- Links the two rear wheel axles of a tracked robot across its frame, so that track pull doesn't twist the thin side plates.
- The plates' inner faces are 140 mm apart. Each has a level slot, 4.5 mm wide, in which the axle slides 14 mm to tension the track.
- The axles are M4 screws that come in from outside, in line with each other, and reach 6.5 mm past the inner faces. They are tightened to about 2 N m.
- Worst load: 87 N forward on each wheel, 33 mm outboard of the plate's inner face.
- Someone draws it back by hand and must be able to hold it still while tightening.
- Open to dust and dry soil. Annual need: 100.

A hexagon bar does the job almost as bought: a spanner holds it while the axle screws are tightened, and it is easy to pull by hand. I saw 10 mm hexagon 6061-T6 and face it to 140 mm, so it fills the gap and each plate is clamped between bar and axle.

The wheel's pull gives 87 N x 33 mm = 2,870 N mm. The hexagon's section modulus, less the hole, is about 102 mm³, so the stress is 28 MPa, a tenth of the alloy's yield.

Each end is drilled 13 mm deep and tapped M4 for 10 mm. The screw reaches in 6.5 mm, more than one and a half diameters, and can't bottom before it clamps. The flat end faces are wider than the 4.5 mm slots and bridge them at any setting.

The model, in CadQuery:

```python
"""Tie bar. Both rear axles are screwed into it, so the tracks' pull bends this bar and not the plates' tails; it is drawn back by hand to tension them."""

import math

import cadquery as cq

SHEET = 2
TIE_AF, TIE_THREAD = 10, 10
SIDE_X = 72
INSIDE_X = SIDE_X - SHEET

bar = (
    cq.Workplane("XY")
    .polygon(6, TIE_AF / math.cos(math.pi / 6))
    .extrude(INSIDE_X, both=True)
)
for end in (">Z", "<Z"):
    bar = (
        bar.faces(end)
        .workplane()
        .cboreHole(2 * 1.65, 2 * 2, TIE_THREAD, TIE_THREAD + 3)  # M4
    )

result = bar
```
